The housing of a motorcycle fuel tap carries petrol down from the tank to a hose through a turning valve, whose axis crosses the vertical flow axis at the datum. At the top it takes an M16 x 1 left-hand nut on 9 mm of thread, a 10 x 14 mm gasket, a hand-pushed filter foot (10.13 mm, narrowing 1.5° a side over 6 mm) and a 4 mm standpipe, 1.4 mm off axis and 6 mm deep; at the bottom, a hose connector's 6.52 mm shank, 7 mm long. The valve side takes an 18.2 mm rubber disc seated 4.5 mm from the datum, with four 5.2 mm holes square on a 10.5 mm circle (upper two main and reserve, lower two outlet), a 21.92 mm rotor whose O-ring and wave washer need a 22 mm bore, and a 2.5 mm cover seated at 12 mm, on two M3 x 8 screws 29 mm apart; passages need 3 mm, test pressure is 30 kPa, hose pull 130 N, room behind the datum 15 mm, and volume 30,000 a year.

So many crossing bores and seats at 30,000 a year suit a zinc die casting, machined only at threads, fits and passages.

The valve side steps down from a bored 22 mm pocket, 5.5 mm deep, to a cored 19 mm recess, 2 mm deeper, for the disc. Four collars, 5.2 mm across and 1.2 mm high, fit its holes and stop it turning. The 3.6 mm ports are cored through them.

Main (3.4 mm) and reserve (3.1 mm) are drilled side by side from the neck's chamber. One 6.3 mm gallery from below opens both outlet ports. The standpipe's seat is 3.97 mm, for a light press, and ends at a step.

The chamber has the filter foot's 1.5° taper and is 12.5 mm deep, so a small foot simply seats deeper. The ears are 7 mm thick, which leaves the screw tips 1.5 mm short of the back. The back is flat, 5.7 mm behind the datum.

The part in CadQuery (millimetres):

```python
"""Body, lying face down: the origin is the datum, the tank is toward -X, the hose toward +X, and the valve side faces -Z."""

import cadquery as cq
from math import cos, radians, sin, sqrt, tan

THREAD_D = 16
NECK_END = -27.5
THREAD_CHAMFER = 0.7
DRAFT, FLANGE_DRAFT, CAST_R = 1.5, 1, 0.4
OUTLET_END, OUTLET_EDGE_R = 14.5, 0.8
HOUSING_D, BACK_Z, BACK_EDGE_R, BLEND_R = 23, 5.7, 1.2, 2
RAMP_TOP, RAMP_FOOT, RAMP_R, GUSSET_START, GUSSET_END = -16.5, -14, 3, -18, -14
FLANGE_R, EAR_R, FLANGE_BACK, FLANGE_FACE = 13.5, 4, -5, -12
SCREW_SPAN = 29
SCREW_D = 3
POCKET_D, POCKET_DEPTH, POCKET_LEAD = 22, 5.5, 0.6  # takes a stock wave washer for 22 mm bores
RECESS_D, FLOOR_Z = 19, -4.5  # seat of the seal disc
PORT_D, PORT_CIRCLE, PORT_END = 3.6, 10.5, 2.2  # four ports in a square
PORT_COLLAR_D, PORT_COLLAR_H = 5.2, 1.2  # key the seal disc
CHAMBER_D, CHAMBER_FLOOR, CHAMBER_TAPER = 10.1, -15, 1.5  # a self-holding taper: a smaller or larger filter foot grips a little deeper or sooner
SEAT_LEAD = 0.25  # at the mouths of the chamber and of the pressed seats
MAIN_D, MAIN_Y, RESERVE_D, RESERVE_Y, INLET_END = 3.4, 1.4, 3.1, -3.1, -2.5
PIPE_SEAT_D, PIPE_SEAT_L = 3.97, 6  # the standpipe is pressed down to the step, with retaining compound
GALLERY_D, GALLERY_END, BARB_SEAT_D, BARB_SEAT_L = 6.3, 2.5, 6.5, 7.5
SCREWS = [(0, SCREW_SPAN / 2), (0, -SCREW_SPAN / 2)]
PORTS = [(PORT_CIRCLE / 2 * cos(radians(a)), PORT_CIRCLE / 2 * sin(radians(a))) for a in range(45, 360, 90)]


def lean(length, angle=DRAFT):
    return length * tan(radians(angle))


def cone(d, length, angle=DRAFT):
    """A round boss or core along Z that narrows by its draft."""
    return cq.Workplane(obj=cq.Solid.makeCone(d / 2, d / 2 - lean(length, angle), length))


def core_pin(d, length, angle=DRAFT, tip=CAST_R):
    """A blind cored hole along Z, with a rounded floor."""
    return cone(d, length, angle).faces(">Z").edges().fillet(tip)


def drilling(d, depth):
    """A drilled hole along Z, with its 118 degree point."""
    return (
        cq.Workplane("XZ")
        .polyline([(0, 0), (d / 2, 0), (d / 2, depth), (0, depth + lean(d / 2, 31))])
        .close()
        .revolve(360, (0, 0, 0), (0, 1, 0))
    )


def lead_in(d):
    """The chamfer at the mouth of a seat along Z."""
    return cone(d + 2 * SEAT_LEAD, 2 * SEAT_LEAD, 45)


def diamond(z):
    """Outline of flange and cover: a round with two ears."""
    slope = (FLANGE_R - EAR_R) / (SCREW_SPAN / 2)
    across = sqrt(1 - slope**2)
    x, y = FLANGE_R * across, FLANGE_R * slope
    ear_x, ear_y = EAR_R * across, SCREW_SPAN / 2 + EAR_R * slope
    tip = SCREW_SPAN / 2 + EAR_R
    return (
        cq.Workplane("XY", origin=(0, 0, z))
        .moveTo(x, -y)
        .threePointArc((FLANGE_R, 0), (x, y))
        .lineTo(ear_x, ear_y)
        .threePointArc((0, tip), (-ear_x, ear_y))
        .lineTo(-x, y)
        .threePointArc((-FLANGE_R, 0), (-x, -y))
        .lineTo(-ear_x, -ear_y)
        .threePointArc((0, -tip), (ear_x, -ear_y))
        .close()
    )


def body_outside():
    """Neck, barrel, valve housing and flange, solid."""
    r = THREAD_D / 2
    foot = r + lean(-FLANGE_BACK)
    # Barrel, straight-sided down to the flange
    barrel = (
        cq.Workplane("YZ", origin=(GUSSET_START, 0, 0))
        .moveTo(r, 0)
        .threePointArc((0, r), (-r, 0))
        .lineTo(-foot, FLANGE_BACK)
        .lineTo(foot, FLANGE_BACK)
        .close()
        .extrude(OUTLET_END - GUSSET_START)
    )
    gusset = (
        cq.Workplane("XZ")
        .polyline([(GUSSET_START, 0), (GUSSET_START, FLANGE_BACK), (GUSSET_END, FLANGE_BACK)])
        .close()
        .extrude(THREAD_D, both=True)
    )
    # Round neck
    neck = (
        cq.Workplane(cq.Plane(origin=(NECK_END, 0, 0), xDir=(0, 0, -1), normal=(1, 0, 0)))
        .circle(r)
        .extrude(-NECK_END - POCKET_D / 2)
    )
    # Valve housing
    housing = cone(HOUSING_D, THREAD_D, 2 * DRAFT).translate((0, 0, FLANGE_BACK))
    # Flat back, and the ramp that leads down to it
    ramp_start = (2 * RAMP_TOP - RAMP_FOOT, 2 * r - BACK_Z)
    flat = (
        cq.Sketch()
        .polygon([ramp_start, (RAMP_FOOT, BACK_Z), (HOUSING_D, BACK_Z), (HOUSING_D, HOUSING_D), (RAMP_TOP, HOUSING_D), ramp_start])
        .vertices(cq.NearestToPointSelector((RAMP_FOOT, BACK_Z, 0)))
        .fillet(RAMP_R)
    )
    above = cq.Workplane("XZ").placeSketch(flat).extrude(THREAD_D, both=True)
    body = barrel.cut(gusset).union(neck).union(housing).cut(above)
    # Blends between barrel and housing, and round the back
    body = (
        body.edges()
        .filter(lambda e: e.geomType() in ("BSPLINE", "HYPERBOLA") and abs(e.Center().x) < HOUSING_D / 2)
        .fillet(BLEND_R)
    )
    body = body.faces("|Z").faces(">Z").edges("not |Y").fillet(BACK_EDGE_R)
    body = body.faces(">X").edges("not <Z").fillet(OUTLET_EDGE_R)
    # Flange
    flange = diamond(FLANGE_BACK).extrude(FLANGE_FACE - FLANGE_BACK, taper=FLANGE_DRAFT)
    return body.union(flange)


def valve_room():
    """The cored room behind the pocket: the seal's recess round four collars, and the ports."""
    recess_z = FLANGE_FACE + POCKET_DEPTH
    room = core_pin(RECESS_D, FLOOR_Z - recess_z, 2 * DRAFT).translate((0, 0, recess_z))
    collar = cone(PORT_COLLAR_D, PORT_COLLAR_H, 2 * DRAFT).rotate((0, 0, 0), (1, 0, 0), 180)
    port = core_pin(PORT_D, PORT_END - FLOOR_Z + PORT_COLLAR_H)
    for x, y in PORTS:
        room = room.cut(collar.translate((x, y, FLOOR_Z)))
        room = room.union(port.translate((x, y, FLOOR_Z - PORT_COLLAR_H)))
    return room


def along_x(tool, x, y=0, angle=90):
    """A tool along Z, laid along X with its mouth at x, y."""
    return tool.rotate((0, 0, 0), (0, 1, 0), angle).translate((x, y, 0))


body = body_outside().faces("<X").edges().chamfer(THREAD_CHAMFER)

# Rotor pocket, with a lead-in for the O-ring
pocket = cq.Workplane("XY", origin=(0, 0, FLANGE_FACE)).circle(POCKET_D / 2).extrude(POCKET_DEPTH)
pocket_lead = cone(POCKET_D + 2 * lean(POCKET_LEAD, 30), POCKET_LEAD, 30).translate((0, 0, FLANGE_FACE))
body = body.cut(pocket).cut(pocket_lead).cut(valve_room())

# Tapped holes in the ears
screw_holes = (
    cq.Workplane("XY", origin=(0, 0, FLANGE_FACE))
    .pushPoints(SCREWS)
    .circle(SCREW_D / 2)
    .extrude(FLANGE_BACK - FLANGE_FACE)
)
body = body.cut(screw_holes)

# Chamber in the neck
body = body.cut(along_x(cone(CHAMBER_D, CHAMBER_FLOOR - NECK_END, CHAMBER_TAPER), NECK_END))
body = body.cut(along_x(lead_in(CHAMBER_D), NECK_END))

# Main passage with the standpipe's seat, and reserve passage
pipe_seat = cq.Workplane("XY").circle(PIPE_SEAT_D / 2).extrude(PIPE_SEAT_L)
for tool in (drilling(MAIN_D, INLET_END - CHAMBER_FLOOR), pipe_seat, lead_in(PIPE_SEAT_D)):
    body = body.cut(along_x(tool, CHAMBER_FLOOR, MAIN_Y))
body = body.cut(along_x(drilling(RESERVE_D, INLET_END - CHAMBER_FLOOR), CHAMBER_FLOOR, RESERVE_Y))

# Outlet gallery, which opens both outlet ports, and the barb's seat
barb_seat = cq.Workplane("XY").circle(BARB_SEAT_D / 2).extrude(BARB_SEAT_L)
for tool in (drilling(GALLERY_D, OUTLET_END - GALLERY_END), barb_seat, lead_in(BARB_SEAT_D)):
    body = body.cut(along_x(tool, OUTLET_END, angle=-90))

result = body
```
